- Cools three power devices on a circuit board in a fan's airstream; 20,000 a year.
- Datum: the upright face the devices lie against, the board's top, and the middle of the row.
- Devices: up to 22 mm wide, 21 mm apart, on a 0.5 mm pad. Their M3 screws are 18.5 mm above the board and reach up to 6.8 mm past the face.
- Device leads enter the board 2.9 mm in front of the face, at another voltage.
- Board screws: M3 from below, 5 mm behind the face, 10.5 mm either side of the middle, reaching 4.4 mm above the board.
- Heat: 7, 8 and 4 W. Air at 40 °C flows along the row; the metal should stay under 100 °C.
- Room: 19 mm behind the face, 33 mm above the board. In the lowest 8 mm only 12.7 mm behind the face is free, as a pin header stands there.

Air flows along the row, so the fins run that way too, and the whole shape is one aluminium extrusion (6063-T6) sawn to 64 mm.

Five fins, 10.5 mm long and 1.3 mm thick, give 2 x 5 x 10.5 x 64 = 6,700 mm². To shed 19 W at a 60 K rise they need 47 W/m²K, plausible close behind a fan but to be tested. The 3.5 mm gaps are only three times as deep as wide, which is easy to extrude.

The spine is 4.5 mm thick, one and a half diameters of M3 thread. The second gap from below is centred on the device screws, so the drill and the screw ends pass between fins.

A foot, 7 mm wide and 9 mm high, takes the board screws in 5.5 mm of thread. It stands 1.5 mm behind the face, and the face itself starts 3 mm above the board, which keeps metal away from the leads.

The part in CadQuery (millimetres):

```python
"""Long heat sink."""

import cadquery as cq


def about(middle, width):
    return middle - width / 2, middle + width / 2


M3 = 3
SPINE = 4.5
SINK_FOOT_H = 9
SINK_TAP = 5.5
SINK_FOOT, SINK_STEP_H = (1.5, 8.5), 3  # the foot stands back, 2.9 or more from the devices' copper
FIN_T, FIN_PITCH, FIN_R = 1.3, 4.8, 0.5
FINS = (10.5,) * 5
DEVICE_PITCH = 21
DEVICE_Z = 18.5
SINK_HOLES = [(sum(SINK_FOOT) / 2, y) for y in about(0, DEVICE_PITCH)]
FIRST_FIN = DEVICE_Z - 1.5 * FIN_PITCH
SINK_H = FIRST_FIN + (len(FINS) - 1) * FIN_PITCH + FIN_T / 2


def device_rows(devices):
    return [(i - (devices - 1) / 2) * DEVICE_PITCH for i in range(devices)]


def sink_length(devices):
    return devices * DEVICE_PITCH + 1


def sink_section(fins):
    """Corners of the extrusion, as (x, z)."""
    heel, toe = SINK_FOOT
    corners = [(0, SINK_STEP_H), (heel, SINK_STEP_H), (heel, 0), (toe, 0), (toe, SINK_FOOT_H), (SPINE, SINK_FOOT_H)]
    for i, length in enumerate(fins):
        low, high = FIRST_FIN + i * FIN_PITCH - FIN_T / 2, FIRST_FIN + i * FIN_PITCH + FIN_T / 2
        corners += [(SPINE, low), (SPINE + length, low), (SPINE + length, high), (SPINE, high)]
    return corners[:-1] + [(0, SINK_H)]


devices = 3
fins = FINS

sink = (
    cq.Workplane("XZ")
    .polyline(sink_section(fins))
    .close()
    .extrude(sink_length(devices) / 2, both=True)
    .edges("|Y")
    .fillet(FIN_R)
)
sink = (
    sink.copyWorkplane(cq.Workplane("ZY", origin=(0, 0, DEVICE_Z)))
    .pushPoints([(0, y) for y in device_rows(devices)])
    .hole(M3)
)
sink = (
    sink.copyWorkplane(cq.Workplane("XY"))
    .pushPoints(SINK_HOLES)
    .circle(M3 / 2)
    .cutBlind(SINK_TAP)
)

result = sink
```
